After a transformer's leads are soldered, the openings in front of the joints must be shut against touch, yet an inspector must be able to open them again. Each cover serves two neighbouring poles.

The datum is midway across the two poles' housings, level with the current bars; y points to the installer, from the clamp screws' axis.
- The seat is a flat, sloping face from y = 10.95 at z = −4.75 to y = 12.8 at z = −18.5. Above it the housing front continues from y = 12.15.
- Wire entries lie above z = −4.75 and stay free.
- Two round sockets, 2.2 mm in diameter and 3.3 mm deep, run along y at x = ±3.75, z = −7.
- Covers stand side by side every 15 mm.
- Live parts behind it carry up to 550 V; the material must be flame-retardant.
- 30,000 a year.

The cover has to go on by hand and come off without damage, so it is a small plate with two press pins, moulded in one piece in flame-retardant polyamide.

The pins reach 3 mm into their 2.2 mm sockets but grip only at the root, in a band 2.3 mm in diameter and 0.4 mm long, with a chamfer to start it. Beyond the band they taper to 1.2 mm at the tip. Both point straight along y, although the plate leans with its seat. The tool can therefore open along the pins without a slide.

The plate is 1.2 mm thick, measured along y, which brings it flush with the housing front above. It runs from z = −18.5 to −4.9 and so leaves the wire entries free. A width of 14.85 mm leaves 0.15 mm to the next cover. With the pins near the top edge, the lower edge can be prised outward.

The band is short because pins that press over their full length grip too hard. With 0.1 mm of interference over 2.7 mm, a modulus of 1500 MPa and friction of 0.3, each such pin takes about 150 N, so a cover needs 300 N where a thumb gives about 100 N. Prising it off puts about 150 MPa into the plate, and moist polyamide yields near 50 MPa. With 0.4 mm of grip, by the same sum, a cover takes about 45 N, and the plate sees about 22 MPa.

The taper lets the pins swing out. A prised cover pivots on its top edge, 2.1 mm above the pins, and must tilt by about 11° to draw the bands out. The tips then drop by nearly 0.5 mm, which is the room that the taper leaves under them. A straight pin of 2.1 mm has 0.05 mm there and jams at about 1°.

As drawn, the plate's top does not yet allow this tilt. Its front corner rises as the cover swings, and with 0.15 mm to the housing above, it strikes at about 7°, when a third of each band still grips. Before the tool is made, the top face must be sloped so that its front edge lies 0.2 mm lower. At 11° that edge then rises by only 0.03 mm above the pivot and stays clear.

The part in FreeCAD (millimetres):

```python
"""Solder cover. Closes the bays of two poles once their leads are soldered, and is prised off to inspect them."""

import FreeCAD as App
import Part
from FreeCAD import Vector

PITCH = 7.5
COVER_POLES = 2
WALL = 1.2
BOTTOM = -18.5
NOSE = (10.5, 7.5)
TOE = (14, BOTTOM)
LEAN = (TOE[0] - NOSE[0]) / (NOSE[1] - BOTTOM)
MOUTH_H = 6.5
PLAY = 0.15
SOCKET_D = 2.2
GRIP = 0.1
PIN_LEAD = 0.3
GRIP_L, TIP_D = 0.4, 1.2  # only the root grips; the rest tapers, to swing out of its socket when the cover is prised off
PINS = ((8.7, 4), (5.4, -7), (-12.6, 0.3))  # y and z of the pins that join the housings; the cover's own pins take only the height of the second
COVER_W, COVER_PIN_L = COVER_POLES * PITCH - PLAY, 3
OPENING = 3
SILL = -(OPENING + MOUTH_H) / 2


def front(z, depth=0):
    """The point of a terminal's sloping front at a height, or so far behind it."""
    return NOSE[0] + LEAN * (NOSE[1] - z) - depth, z


def press_pin(length):
    """A tapered pin that starts in the middle of the plate, with a chamfered band round its root."""
    band = Part.makeCylinder((SOCKET_D + GRIP) / 2, WALL / 2 + GRIP_L + PIN_LEAD)
    end = [e for e in band.Edges if e.BoundBox.ZMin > WALL / 2]
    taper = Part.makeCone(SOCKET_D / 2, TIP_D / 2, length)
    return band.makeChamfer(PIN_LEAD, end).fuse(taper)


pin = press_pin(COVER_PIN_L + WALL / 2)
profile = [front(BOTTOM, WALL), TOE, front(SILL - PLAY), front(SILL - PLAY, WALL)]
points = [Vector(-COVER_W / 2, y, z) for y, z in profile]
cover = Part.Face(Part.makePolygon(points + points[:1])).extrude(Vector(COVER_W, 0, 0))

pins = []
for i in range(COVER_POLES):
    x = (i - (COVER_POLES - 1) / 2) * PITCH
    place = App.Placement(Vector(x, *front(PINS[1][1], WALL / 2)), App.Rotation(Vector(1, 0, 0), 90))
    pins.append(pin.transformed(place.toMatrix()))

result = cover.multiFuse(pins).removeSplitter()
Part.show(result)
```
